- Closes the inner end of a foam wing that slides onto a drone's body and comes off for transport. One a wing, 4,000 a year.
- Datum: x forward from the leading edge, z up from the chin.
- The wing's end: flat underside at z = 64; upper side at z = 73 at the nose, 92 at x = -25, 100 at -90, 95 at -150, 83 at -223, then down to 67.5 at the trailing edge, x = -290.
- Gap between the foam and the body's frame: 3 mm.
- Spar, 14 mm, at (-80, 82), glued in; 44 N of lift.
- Locating dowel, 6 mm, sliding, at (-190, 75).
- M4 screw from the body at (-140, 80), into a nut with a 5.3 mm barrel and four prongs on a 15 mm flange.
- Connector at (-44, 77): body 24.4 x 10.4; its own M2 screws are 33 apart, the other half's 46 apart.
- Holes in the frame, facing the rib: 5.8 mm for the nut's barrel, which stands 1.9 mm out of 3 mm plywood, and 4.6 mm for the heads of the connector's own screws.

Foam cannot hold a screw that is undone after every outing, nor a dowel that slides in and out. A hard face at the wing's end does both. Birch plywood, 3 mm thick, fills the gap to the frame exactly, and a laser cuts the curved outline and all holes in one pass.

The outline follows the wing's section from the nose back to x = -222 and is glued to the foam. The thin end behind that stays bare, as nothing is fastened there.

The spar's hole is 14.2 mm, for glue. The dowel's is 6.3 mm, since it must slide while the larger tube sets the position. The nut sits on the wing side with its prongs in crossed slits, so tightening the screw pulls its flange into the wood. The slits are 0.2 mm wider than the prongs and don't grip them, so epoxy under the flange keeps the nut in while its screw is out.

The connector's window is 25 x 11 mm. Holes of 4.6 mm clear the other half's screw heads, and rib and frame close face to face. Two windows behind the spar save weight.

The model, in FreeCAD:

```python
"""Root rib, drawn flat as a side view: the wing's z is the sketch's y, and the plate's thickness runs along the model's z."""

import FreeCAD as App
import Part
from FreeCAD import Vector

RIGHT, LEFT = -1, 1
SIDES = (RIGHT, LEFT)
BOOM_SEAM = 64
WING_BASE = BOOM_SEAM
WING_TOP = ((0, 73), (-2, 79), (-10, 86))
WING_CHIN = ((0, 73), (-3.5, 67), (-12, WING_BASE))
# the z of the wing section's upper side at each x
WING_HEIGHTS = {-10: 86, -24: 91.7, -40: 95.6, -80: 99.9, -120: 98.5, -170: 92.1, -222: 83.2}
AILERON_X = -225
SPAR_X = -80
SPAR_Z = 82
SPAR_D = 14
DOWEL_X = -190
DOWEL_Z = 75
DOWEL_D = 6
WING_SCREW_X = -140
WING_SCREW_Z = 80
POWER_WAY = -44
WAY_Z = 77
ROOT_SHROUD = (24.4, 10.4)
ROOT_PLUG_HOLES, ROOT_SOCKET_HOLES = 33, 46
HINGE_GAP = 2
PLY, PLAY = 3, 0.3
ROOT_RIB_WINDOWS = (((-96, 71), (-96, 92), (-124, 91), (-124, 71)), ((-156, 71), (-156, 87), (-178, 84), (-178, 71)))
WING_NUT = (4, 5.3, 15, 6, 1.1, 2.8)


def square(x, y, length, width):
    return [(x + i * length / 2, y + j * width / 2) for i, j in ((-1, -1), (1, -1), (1, 1), (-1, 1))]


def outline(*points, radius=0):
    corners = [Vector(x, y, 0) for x, y in points]
    solid = Part.Face(Part.makePolygon(corners + corners[:1])).extrude(Vector(0, 0, PLY))
    if radius:
        solid = solid.makeFillet(radius, [e for e in solid.Edges if e.BoundBox.ZLength > PLY / 2])
    return solid


def arc(*points):
    return Part.Arc(*(Vector(x, y, 0) for x, y in points)).toShape()


def holes(*spots):
    """Round holes, each as x, y and diameter."""
    return [Part.makeCylinder(d / 2, PLY, Vector(x, y, 0)) for x, y, d in spots]


def tee_nut_hole(nut, x=0, y=0):
    """The hole for a tee nut's barrel, with a slit for each prong."""
    _, barrel, flange, _, thick, _ = nut
    length, width = flange - 0.4, thick + 0.2
    hole = Part.makeCylinder(barrel / 2 + 0.1, PLY, Vector(x, y, 0))
    slits = [outline(*square(x, y, length, width)), outline(*square(x, y, width, length))]
    return hole.multiFuse(slits).removeSplitter()


def root_connector_openings(own, other):
    """The connector's window, the holes for one half's screws, and room for the heads of the other half's."""
    return [outline(*square(POWER_WAY, WAY_Z, *(size + 2 * PLAY for size in ROOT_SHROUD)), radius=1),
            *holes(*((POWER_WAY + way * pitch / 2, WAY_Z, d) for way in SIDES for pitch, d in ((own, 2.2), (other, 4.6))))]


def over(x):
    return (x, WING_HEIGHTS[x])


rear = AILERON_X + HINGE_GAP + 1
edges = [arc(*WING_CHIN[::-1]), arc(*WING_TOP)]
for xs in ((-10, -24, -40), (-40, -80, -120), (-120, -170, rear)):
    edges.append(arc(*map(over, xs)))
corners = [Vector(x, y, 0) for x, y in (over(rear), (rear, WING_BASE), WING_CHIN[-1])]
edges += Part.makePolygon(corners).Edges
rib = Part.Face(Part.Wire(edges)).extrude(Vector(0, 0, PLY))

openings = holes((SPAR_X, SPAR_Z, SPAR_D + 0.2), (DOWEL_X, DOWEL_Z, DOWEL_D + PLAY))
openings.append(tee_nut_hole(WING_NUT, WING_SCREW_X, WING_SCREW_Z))
openings += root_connector_openings(ROOT_PLUG_HOLES, ROOT_SOCKET_HOLES)
openings += [outline(*window, radius=4) for window in ROOT_RIB_WINDOWS]

result = rib.cut(openings)
Part.show(result)
```
